Cables rise through the middle of a robot's first joint, and something must keep them off the turning reducer and keep its grease in. It hangs from the turntable. Heights below are measured down from the turntable's seat face.

- Turntable: an 85 H7 bore runs up 34 mm from that face. The face is 97 across.
- Reducer: a 92 bore surrounds the part from 28 to 129 down.
- Base: a rotary seal, 85 × 110 × 12, lies from 129 to 141 down. The part enters it blind, from above and against the lip. Under the seal, a hole 98 across runs on to 155 down.
- Cables: a bundle 61 across.

It turns with the turntable through 350 degrees at up to 130 degrees a second, with no load but rubbing cables. 150 are needed each year.

One turned piece can be both the guide for the cables and the running surface for the seal. It starts as thick-walled C45 tube, so little has to be bored out.

The outside is 85, which the seal asks for and which leaves 3.5 inside the reducer. The bore is 76, so the 61 bundle has room to twist, and the wall is 4.5.

The top is 0.06 over size and is pressed into the turntable. A collar 96 across and 6 thick meets the seat face and sets the height. The tube stands 2 mm out above the bore.

Below, it runs on to 153, 12 past the seal. Because it enters the lip blind, the end has a 20 degree cone from 80.5 to 85 instead of a plain chamfer. The bore's edges are chamfered 1.5 where cables rub.

Plain C45 is too soft and its turning marks too rough for the lip. The tube therefore has a seal track from 125 down to the start of the cone, at 147, so that the lip meets no step on its way in: induction-hardened to at least 45 HRC, then plunge-ground to 85 h11 and Ra 0.2 to 0.8. Grinding leaves a sharp edge at the cone, which is polished round for the lip. No paint may reach the track or the cone.

The part in CadQuery (millimetres):

```python
"""Cable tube. z points up along its axis, from the floor under the robot; the turntable's seat face lies at z = 339."""

import math
import cadquery as cq

STOCK = 3
WIDE_TIGHT = 0.06
TUBE_D, TUBE_BORE, TUBE_COLLAR, TUBE_Z = 85, 76, 96, 186
BOSS_Z = 373
GEAR_ROOM_Z = 336
TUBE_SEAT = GEAR_ROOM_Z + STOCK
LIP_CONE = 20

chamfer = 1.5
top = BOSS_Z + 2
tube_r, bore_r, collar_r = TUBE_D / 2, TUBE_BORE / 2, TUBE_COLLAR / 2
seat_r = (TUBE_D + WIDE_TIGHT) / 2
lead = 4.5 / 2  # the lead-in of ISO 6194-1 for its seal
lead_length = round(lead / math.tan(math.radians(LIP_CONE)), 1)

# Its seal's track, from the cone up to z = 214, is induction-hardened and plunge-ground to 85 h11; track and cone stay free of paint
result = (
    cq.Workplane("XZ")
    .polyline([
        (tube_r - lead, TUBE_Z),
        (tube_r, TUBE_Z + lead_length),
        (tube_r, TUBE_SEAT - 6),
        (collar_r - chamfer, TUBE_SEAT - 6),
        (collar_r, TUBE_SEAT - 6 + chamfer),
        (collar_r, TUBE_SEAT - chamfer),
        (collar_r - chamfer, TUBE_SEAT),
        (seat_r, TUBE_SEAT),
        (seat_r, top - chamfer),
        (seat_r - chamfer, top),
        (bore_r + chamfer, top),
        (bore_r, top - chamfer),
        (bore_r, TUBE_Z + chamfer),
        (bore_r + chamfer, TUBE_Z),
    ])
    .close()
    .revolve(360, (0, 0, 0), (0, 1, 0))
)
```
